- Closes the neck of a drone's granule hopper and carries the metering gate and its gears. 200 a year.
- Datum: the neck's lower end and axis; depths run downward, y rearward.
- Neck: bore 154, rim 174 in diameter, with a key notch 8.6 wide at the front. A V-band with 20° flanks clamps both rims; its lower flank is cut away over a width of 38 at the control box.
- Gate: a disc turning at depth 1.7, with two 60° windows between radii 35 and 69. Its hub has a 33.92 journal with an O-ring.
- Layshaft bearing: 9 × 4, at y −26, lower face at depth 9.
- Gear cover: joint at depth 14, a slot shape of 27 radius between y −26 and 50.5. Screws at x ±29, y −41 and 64.
- Hood: joint at depth 20, four screws on a 155 circle, 50° from the cross axis.
- Control box: flat face 85 to one side, two M4 screws 16 apart at depth 14.
- Gate servo: sits in the gear cover; its 3.8 cable leaves to the rear at depth 10.
- Granules press down with up to 170 N in a hard landing. Abrasive, corrosive dust.

So many seats in one part call for moulding; milled from solid it would be mostly chips. PA6-GF30 is stiff and doesn't corrode in fertiliser. Everything opens up or down, and the four side holes are drilled afterwards, so the tool needs no slides.

A 153.8 spigot rises 22 into the neck and centres the body. The rim below it slopes 20° for the band, and a small key takes the disc drive's torque, which the band alone would hold only by friction.

The floor is 2.5 thick, with two windows matching the gate's. Under it a closed wall follows the gear cover, with a 1.5 lip that locates it. Posts 7 in diameter, cored 2.6, take tapping screws. The servo's cable leaves through a 7 hole in the skirt and a 5 hole in the wall. Left open, the gap of 0.6 round the cable in the wall would let dust in to the gears, so it is filled with neutral-cure silicone once the cable is drawn through. The wider hole in the skirt leaves 1.6 round the cable for a fine nozzle to reach the wall; a seal in the skirt alone wouldn't do, as the space between skirt and wall is open below. The silicone is cut out and renewed whenever the gear cover comes off.

Moulding can't hold bearing fits. The gate's seat is moulded small and bored to 34, and the layshaft's to 9.04, in one setting so that the gears keep their centre distance.

The model, in build123d:

```python
"""Spreader body. z points up and the neck's lower end is at z 336, so a depth is 336 - z. The keel is the gears' room, which the gear cover closes."""

import math
from functools import cache
from build123d import *

CLEAR = {3: 3.4, 4: 4.5, 5: 5.5, 6: 6.6}
SEAT_PLAY = 0.04  # the bearing's outer ring is bonded with epoxy: retaining compound needs metal on both sides
NECK_D = 160
NECK_Z = 336
HOPPER_WALL = 3
RIM_D, RIM_Z, RIM_KEY = 174, (331.5, 349), (8, 3.5, 2.5)  # neck and spreader end in rims that the band hooks over; a key takes the torque
RIM_SLOPE = 20
FLOOR_TOP = 334
SKIRT_D = 164
HOOD_Z = 316
KEEL_SPLIT = 322
KEEL_ROOF = 327
KEEL_R = 27
KEEL_ENDS = (-26, 50.5)
OUTLET_R = (35, 69)
OUTLET_ANGLE = 60
MODULE = 0.8
PINION = 17
WHEEL = 48
LAY_Y = -MODULE * (PINION + WHEEL) / 2
TINY_BEARING = (4, 9, 4)
GATE_BORE = 34
KEEL_SCREWS = [(s * 29, y) for s in (-1, 1) for y in (-41, 64)]
HOOD_SCREWS = [(s * 77.5 * math.cos(math.radians(50)), t * 77.5 * math.sin(math.radians(50))) for s in (-1, 1) for t in (-1, 1)]
X, Y, Z = Vector(1, 0, 0), Vector(0, 1, 0), Vector(0, 0, 1)
FROM_FACE = (Align.CENTER, Align.CENTER, Align.MIN)
CUT = Mode.SUBTRACT


def sin(degrees):
    return math.sin(math.radians(degrees))


def cos(degrees):
    return math.cos(math.radians(degrees))


def tan(degrees):
    return math.tan(math.radians(degrees))


def facing(at, way):
    return Location(Plane(Vector(at), z_dir=way))


def boss(d, at, way, length, mode=Mode.ADD):
    with Locations(*[facing(p, way) for p in (at if isinstance(at, list) else [at])]):
        Cylinder(d / 2, length, align=FROM_FACE, mode=mode)


def hole(d, at, way, depth):
    boss(d, at, way, depth, CUT)


def block(x0, x1, y0, y1, z0, z1, r=0, mode=Mode.ADD):
    with BuildSketch(Plane.XY.offset(z0)) as plan:
        with Locations(((x0 + x1) / 2, (y0 + y1) / 2)):
            RectangleRounded(abs(x1 - x0), abs(y1 - y0), r) if r else Rectangle(abs(x1 - x0), abs(y1 - y0))
    extrude(plan.sketch, z1 - z0, mode=mode)


def outline(corners, plane=Plane.XY, r=0):
    """A closed sketch through corners; a third number rounds that corner."""
    with BuildSketch(plane) as drawn:
        with BuildLine():
            Polyline(*[c[:2] for c in corners], close=True)
        make_face()
        for c in corners:
            if radius := c[2] if len(c) > 2 else r:
                fillet(drawn.vertices().sort_by_distance((*c[:2], 0))[0], radius)
    return drawn.sketch


def turned(half_section, mode=Mode.ADD):
    revolve(outline(half_section, Plane.XZ), Axis.Z, mode=mode)


def sectors(radii, angle, count, corner, z, start=0):
    """Windows between two radii, evenly spaced."""
    with BuildSketch(Plane.XY.offset(z)) as windows:
        for k in range(count):
            middle = start + 360 * k / count
            Polygon(*[(r * cos(middle + a), r * sin(middle + a)) for r, a in ((1, -angle / 2), (3 * radii[1], -angle / 2), (3 * radii[1], angle / 2), (1, angle / 2))], align=None)
        Circle(radii[1], mode=Mode.INTERSECT)
        Circle(radii[0], mode=CUT)
        fillet(windows.vertices(), corner)
    return windows.sketch


def outlets(z):
    return sectors(OUTLET_R, OUTLET_ANGLE, 2, 4, z)


def keel_outline(grow, z):
    with BuildSketch(Plane.XY.offset(z)) as shape:
        with Locations((0, sum(KEEL_ENDS) / 2)):
            SlotCenterToCenter(KEEL_ENDS[1] - KEEL_ENDS[0], 2 * (KEEL_R + grow), rotation=90)
    return shape.sketch


def keel_wall(grow, z, lean, mode=Mode.ADD):
    """From the keel's split to z, where it has grown by lean."""
    loft([keel_outline(grow, KEEL_SPLIT).face(), keel_outline(grow + lean, z).face()], ruled=True, mode=mode)


def posts(d, tips, foot, mode=Mode.ADD):
    """Moulded bosses or cored holes, from their tips to the level of their foot."""
    for tip in tips:
        height = foot - tip[2]
        with Locations(facing(tip, Z * height)):
            Cone(d / 2, d / 2 + abs(height) * tan(0.7), abs(height), align=FROM_FACE, mode=mode)


CONTROLLER_X = 85
CONTROLLER_SCREWS = (-8, 8)
CONTROLLER_SCREW_Z = 322
CONTROLLER_PAD = 17
SERVO_LEAD_Z, SPREADER_PARTING = 326, 332
BORING_STOCK = 0.6
SKIRT_R, NECK_SPIGOT_R, FLOOR_UNDER = SKIRT_D / 2, NECK_D / 2 - HOPPER_WALL - 0.1, FLOOR_TOP - 2.5
SPREADER_UNDER = [(0, FLOOR_UNDER), (76, FLOOR_UNDER), (76.6, 333.4), (SKIRT_R - 2.8, 333.4), (SKIRT_R - 2.55, HOOD_Z)]
SPREADER_OVER = [(SKIRT_R - 0.25, HOOD_Z), (SKIRT_R, RIM_Z[0] - (RIM_D / 2 - SKIRT_R) * tan(RIM_SLOPE)), (RIM_D / 2, RIM_Z[0]), (RIM_D / 2, SPREADER_PARTING), (RIM_D / 2 - 0.06, NECK_Z), (NECK_SPIGOT_R, NECK_Z),
                 (NECK_SPIGOT_R - 0.25, 357), (NECK_SPIGOT_R - 1, 358), (NECK_SPIGOT_R - 2, 358), (NECK_SPIGOT_R - 2.8, 352), (NECK_SPIGOT_R - 3.1, FLOOR_TOP), (0, FLOOR_TOP)]


def controller_pad(wall, top, mode=Mode.ADD):
    lean = 0.15 if wall == 0 else -0.15
    faces = []
    for z, out in ((HOOD_Z, -wall - lean), (top, -wall)):
        faces.append(outline([(x, s * (CONTROLLER_PAD + out)) for x, s in ((60, -1), (CONTROLLER_X + out, -1), (CONTROLLER_X + out, 1), (60, 1))], Plane.XY.offset(z)).face())
    loft(faces, ruled=True, mode=mode)


@cache
def spreader_moulding():
    with BuildPart() as body:
        turned([(0, HOOD_Z), *SPREADER_OVER])
        controller_pad(0, SPREADER_PARTING)
        block(-RIM_KEY[0] / 2, RIM_KEY[0] / 2, -NECK_SPIGOT_R - RIM_KEY[1], 1.5 - NECK_SPIGOT_R, NECK_Z, NECK_Z + RIM_KEY[2], 1)
        turned([*SPREADER_UNDER, (0, HOOD_Z)], CUT)
        controller_pad(3, SPREADER_PARTING - 2.5, CUT)
        keel_wall(0, FLOOR_TOP - 0.5, 0.15)
        keel_wall(-2.3, KEEL_SPLIT - 1.5, -0.1)  # pilot
        loft([keel_outline(-3.4, KEEL_SPLIT - 1.5).face(), keel_outline(-3.55, FLOOR_UNDER).face()], ruled=True, mode=CUT)
        posts(7, [(x, y, KEEL_SPLIT) for x, y in KEEL_SCREWS], FLOOR_UNDER)
        posts(7, [(x, y, HOOD_Z) for x, y in HOOD_SCREWS], FLOOR_TOP - 0.5)
        posts(39, [(0, 0, KEEL_ROOF)], FLOOR_UNDER)
        posts(14.5, [(0, LAY_Y, KEEL_ROOF)], FLOOR_UNDER)
        extrude(outlets(FLOOR_TOP), 3, dir=-Z, mode=CUT)
        turned([(0, KEEL_ROOF), (17.5, KEEL_ROOF), (16.75, KEEL_ROOF + 0.75), (16.7, SPREADER_PARTING), (16.75, FLOOR_TOP), (0, FLOOR_TOP)], CUT)
        hole(TINY_BEARING[1] - BORING_STOCK, (0, LAY_Y, KEEL_ROOF), Z, TINY_BEARING[2])
        hole(7, (0, LAY_Y, KEEL_ROOF), Z, TINY_BEARING[2] + 0.8)
        posts(2.6, [(x, y, SPREADER_PARTING + 0.8) for x, y in KEEL_SCREWS + HOOD_SCREWS], HOOD_Z, CUT)
    return body.part


SPREADER_HOLES = [((CONTROLLER_X, y, CONTROLLER_SCREW_Z), -X, CLEAR[4], 5) for y in CONTROLLER_SCREWS] + [((0, SKIRT_R, SERVO_LEAD_Z), -Y, d, depth) for d, depth in ((5, 11), (7, 3.5))]  # the servo's cable: through the 7 in the skirt a nozzle seals it in the wall's 5

moulding = spreader_moulding()
with BuildPart() as body:
    add(moulding)
    hole(TINY_BEARING[1] + SEAT_PLAY, (0, LAY_Y, KEEL_ROOF), Z, TINY_BEARING[2])
    hole(GATE_BORE, (0, 0, KEEL_ROOF), Z, FLOOR_TOP - KEEL_ROOF)
    for at, way, d, depth in SPREADER_HOLES:
        hole(d, at, way, depth)

result = body.part
```
